An arm link is a shallow aluminium trough that needs its top closed, both to protect the cables and to resist about 90 N m of twist. From the elbow axis, the second axis lies 185 mm along the link. The trough's rim is 6 mm wide, and its outer edge follows two half-circles of 59.2 mm radius about the axes, joined by straight sides. A round boss of 78 mm rises through the top at the second axis. A plastic cover goes over it all, with its ceiling 6 mm above the rim. The boss passes through the cover too, and carries the head's swing joint, 114 mm across, with the head and the beam on it. An LED tape, 50 mm long, lies on top, centred 4 mm behind the elbow axis, and its two 1 mm leads go down into the trough. The top must come off for service. 25 are needed a year.

Closing the trough makes it a tube, and that is where the stiffness against twist comes from. The closed section measures about 112 by 29.5 mm, so 90 N m puts 90,000 / (2 × 3,300 × 3) = 4.5 MPa in a 3 mm sheet. The screws matter more: at 42 mm pitch each passes about 570 N, which friction under an M3 head may not hold, so slip is to be tested.

I laser-cut it from 5052-H32 and anodise it. Fourteen 3.4 mm holes for M3 screws follow the middle of the rim, along both sides and round both ends. A 79 mm opening clears the boss by 0.5 all round. It can't pass the 114 mm joint on the boss, and nor can the cover's opening, so for service the beam must be held up, and the head unplugged, unscrewed from the boss and lifted off first. A 6 mm hole, 29 mm from the elbow axis and just past the tape's end, takes a grommet for the leads. The 3 mm left under the cover is room for low button heads.

CAD program (CadQuery, mm):

```python
"""Upper link lid. x runs along the link from the elbow axis; z runs from the foot of the arm's lift, so the trough's rim is at z = 489.5."""

import math
import cadquery as cq

STRIP = (60, 5, 3)  # short light guides: length, width, thickness
GAP = 0.3  # between covers
SHELL = 2.5
LINK_1_HALF = 48
LINK_1_Z = (356, 415)
LINK_2 = 185
LINK_2_HALF = 62
LINK_2_Z = (459, 498)
LINK_LIGHTS = (47, -4)  # middle of each link's light guide, from the link's first axis
CLEAR = {2: 2.4, 3: 3.4, 4: 4.5, 5: 5.5, 6: 6.6, 8: 9, 10: 10.5}


def polar(radius, angle):
    return radius * math.cos(math.radians(angle)), radius * math.sin(math.radians(angle))


def grid(us, vs):
    return [(u, v) for u in us for v in vs]


LINK_WALL = 6
YAW_BOSS = 78
LID_T = 3
LID_SINK = 5.5
CORE_HALVES = [half - SHELL - GAP for half in (LINK_1_HALF, LINK_2_HALF)]
LINK_RIMS = [zs[1] - LID_SINK - LID_T for zs in (LINK_1_Z, LINK_2_Z)]
LINK_LID_SCREWS = [grid([first + pitch * k for k in range(count)], (-reach, reach)) + [polar(reach, a) for a in (135, 225)]
                   for first, pitch, count, reach in ((10, 38, 5, CORE_HALVES[0] - LINK_WALL / 2), (15, 42, 5, CORE_HALVES[1] - LINK_WALL / 2))]
LINK_LID_SCREWS[1] += [(LINK_2 - x, y) for x, y in LINK_LID_SCREWS[1][-2:]]
LAMP_WAYS = [(x + STRIP[0] / 2 + 3, 0) for x in LINK_LIGHTS]
GROMMET = {"Lid grommet": (4, 6, LID_T)}  # bore, hole, length


def link_lid(k, length, opening):
    return (
        cq.Workplane("XY", origin=(0, 0, LINK_RIMS[k]))
        .center(length / 2, 0)
        .slot2D(length + 2 * CORE_HALVES[k], 2 * CORE_HALVES[k])
        .extrude(LID_T)
        .faces(">Z").workplane(origin=(0, 0, 0))
        .pushPoints([(length, 0)])
        .hole(opening)
        .faces(">Z").workplane(origin=(0, 0, 0))
        .pushPoints(LINK_LID_SCREWS[k])
        .hole(CLEAR[3])
        .faces(">Z").workplane(origin=(0, 0, 0))
        .pushPoints([LAMP_WAYS[k]])
        .hole(GROMMET["Lid grommet"][1])
    )


result = link_lid(1, LINK_2, YAW_BOSS + 1)
```
